Please design the right side cover of a steriliser's cabinet, 300 a year. Measure back from the front post's face, up from the room's floor and sideways from the cabinet's middle. Both posts' outer faces are 303.5 out; the front post reaches 45 back, the rear one runs from 683.5 to 728.5 and starts 70 up. Headed studs slide forward into the front post's slots, ending 32 back at 202 and 552 high; the cover goes on 25 mm too far back. Two M4 screws enter the rear post's rear face 290 out, at 150 and 660. Mains fittings on that face reach 270 out. A front cover wraps 22 back from 572 up. The deck's edge starts at 716. A rail behind has its outer face 285 out and its underside at 694. Warm air must escape high up, but live parts lie behind, so no finger may enter. It is wiped with 70% ethanol.

Nothing rests on this cover, so it is 1.5 mm 304 sheet, laser-cut and folded, and left bare for the ethanol. At the front it slides on studs and needs no screws. The plain inner face takes two welded studs, and only the rear flange is screwed.

That flange is 25 mm wide, which ends it 10 mm short of the mains fittings. Top and bottom edges turn in 15 mm to stiffen the sheet, and the top one stays 5 mm clear of the rail. These returns are 500 mm long and stop 68 mm before the rear post, so the cover can still start 25 mm too far back.

Twenty slots of 5 × 108 mm give about 10,700 mm² for warm air. A 12 mm test finger cannot enter them, and they end 12 mm below the rail. The front top corner is cut out by 23 × 144 mm, which leaves a 1 mm seam round the front cover. The top leaves the same under the deck's edge.

The model, in CadQuery:

```python
"""Right panel. Its outer face lies on x = 0, which is 305 out from the cabinet's middle.

y = 0 lies 225 behind the front post's face, and y runs back; z = 0 is the room's floor.
"""

import cadquery as cq

HALF, FRONT, REAR, BOTTOM, DECK = 305, -225, 505, 40, 760
SKIN = 1.5
SKIRT = 44
SEAM = 1
PANEL_TOP = DECK - SKIRT - SEAM
PAN_Z = 70
PANEL_FLANGE = 25
VENTS, VENT_PITCH, VENT_W, VENT_H, VENT_Y, VENT_Z = 20, 29.5, 5, 108, 146, 628
FASCIA_Z = 643
FASCIA_H = 142
FASCIA_WRAP = 22
PANEL_SCREWS = [(290, z) for z in (150, 660)]


def folded(plane, t, *corners, inner=1):
    """The section of a sheet that lies left of its outer corners, bent at a radius of so many thicknesses."""
    a, b, c = [cq.Vector(*corner) for corner in corners]
    u, v = (b - a).normalized(), (c - b).normalized()
    r = (inner + 1) * t

    def xy(point):
        return point.x, point.y

    return (
        plane.moveTo(*xy(a))
        .lineTo(*xy(b - u * r))
        .tangentArcPoint(xy(b + v * r), relative=False)
        .lineTo(*xy(c))
        .lineTo(*xy(c - u * t))
        .lineTo(*xy(b + v * r - u * t))
        .tangentArcPoint(xy(b - u * r + v * t), relative=False)
        .lineTo(*xy(a + v * t))
        .close()
    )


lip, start, end = 15, FRONT + 115, REAR - 115

panel = (
    cq.Workplane("YZ")
    .moveTo(FRONT, BOTTOM)
    .rect(REAR - 2 * SKIN - FRONT, PANEL_TOP - BOTTOM, centered=False)
    .extrude(-SKIN)
    .moveTo(FRONT, FASCIA_Z - FASCIA_H / 2 - SEAM)
    .rect(FASCIA_WRAP + SEAM, 2 * FASCIA_H, centered=False)
    .cutBlind(-SKIN)
    .pushPoints([((start + end) / 2, z) for z in (BOTTOM, PANEL_TOP)])
    .rect(end - start + 2 * SKIN, 6 * SKIN)
    .cutBlind(-SKIN)
    .center(VENT_Y, VENT_Z)
    .rarray(VENT_PITCH, 1, VENTS, 1)
    .slot2D(VENT_H, VENT_W, 90)
    .cutBlind(-SKIN)
)

for corners in (((-lip, BOTTOM), (0, BOTTOM), (0, BOTTOM + lip)), ((0, PANEL_TOP - lip), (0, PANEL_TOP), (-lip, PANEL_TOP))):
    flange = folded(cq.Workplane("XZ", origin=(0, end, 0)), SKIN, *corners).extrude(end - start)
    panel = panel.union(flange)

# the rear flange
rear_flange = folded(
    cq.Workplane("XY", origin=(0, 0, PAN_Z)), SKIN, (0, REAR - lip), (0, REAR), (-PANEL_FLANGE, REAR)
).extrude(PANEL_TOP - PAN_Z)
screws = cq.Workplane("XZ", origin=(-HALF, REAR, 0)).pushPoints(PANEL_SCREWS).circle(4.5 / 2).extrude(15, both=True)

result = panel.union(rear_flange).cut(screws)
```
